Where the lead leaves a servo's case, we need something that grips it, so that a tug doesn't reach the solder joints, and that keeps the wires from bending sharply at the wall.

Origin: middle of the lead in the wall's outer face, with x pointing outward. The lead is three round cores of 1.1 mm, side by side. The wall is 0.9 to 0.95 mm thick. Its notch is 4.8 wide and 3.0 high, centred on the lead, with 0.5 radii at its closed end; a lid closes the open side. Inside, a circuit board starts at x −1.98, and the pocket is 6.5 wide. Outside there is a space 7 wide and 3.8 long, with a half-round end.

The lead arrives crimped but without its plug housing. Yearly quantity 100,000, for dry outdoor use.

Gripping the wires and holding to the wall both call for a soft part, so I mould it in TPE. The tool parts in the plane of the lead, and a side core forms the slot for the wires.

The neck is 5.05 × 3.35 in a notch of 4.8 × 3.0. Closing the lid squeezes its walls by about 15% onto the cores, which makes the grip. The slot is 3.3 × 1.1, exactly the three cores side by side.

Collars of 5.9 × 3.7 on both sides of the wall stop it from pulling through. The neck between them is 1 long, for the 0.95 wall. The inner collar is 0.8 thick and ends about 0.2 short of the board. The outer one is 1.1 thick.

Beyond it a nose 1.9 long tapers from 5.1 × 2.9 to 4.5 × 2.3. It grows more flexible toward its tip, so the wires bend gradually.

CAD program (CadQuery, mm):

```python
"""Grommet. Its origin is the middle of the lead, in the outer face of the case wall."""

import cadquery as cq

EDGE_R = 0.2
COVER_H = 1.8
WIRE_D = 1.1
LEAD_Z = 3.3
COLLAR_W, COLLAR_H, COLLAR_T, COLLAR_EDGE_R = 5.9, 3.7, 1.1, 0.3
NOSE_L, NOSE_ROOT, NOSE_TIP, GROMMET_R = 1.9, (5.1, 2.9), (4.5, 2.3), 0.5
NOTCH_W, NOTCH_H, NECK_L, INNER_COLLAR_T = 4.8, 2 * (LEAD_Z - COVER_H), 1, 0.8
NECK_W, NECK_H = NOTCH_W + 0.25, NOTCH_H + 0.35  # notch and cover squeeze the neck's wall by 15%, so that it grips the lead


def rounded_rect(width, height):
    return cq.Sketch().rect(width, height).vertices().fillet(GROMMET_R)


collar = cq.Workplane("YZ").placeSketch(rounded_rect(COLLAR_W, COLLAR_H)).extrude(COLLAR_T)
neck = cq.Workplane("YZ").placeSketch(rounded_rect(NECK_W, NECK_H)).extrude(-NECK_L)
inner_collar = (
    cq.Workplane("YZ", origin=(-NECK_L, 0, 0))
    .placeSketch(rounded_rect(COLLAR_W, COLLAR_H))
    .extrude(-INNER_COLLAR_T)
)
nose = (
    cq.Workplane("YZ", origin=(COLLAR_T, 0, 0))
    .placeSketch(
        rounded_rect(*NOSE_ROOT),
        rounded_rect(*NOSE_TIP).moved(cq.Location(cq.Vector(0, 0, NOSE_L))),
    )
    .loft()
)
lead = cq.Workplane("YZ").slot2D(3 * WIRE_D, WIRE_D).extrude(COLLAR_T + NOSE_L, both=True)

grommet = (
    collar.union(neck)
    .union(inner_collar)
    .faces(">X")
    .edges()
    .fillet(COLLAR_EDGE_R)
    .union(nose)
    .faces(">X")
    .edges()
    .fillet(EDGE_R)
    .cut(lead)
)

result = grommet
```
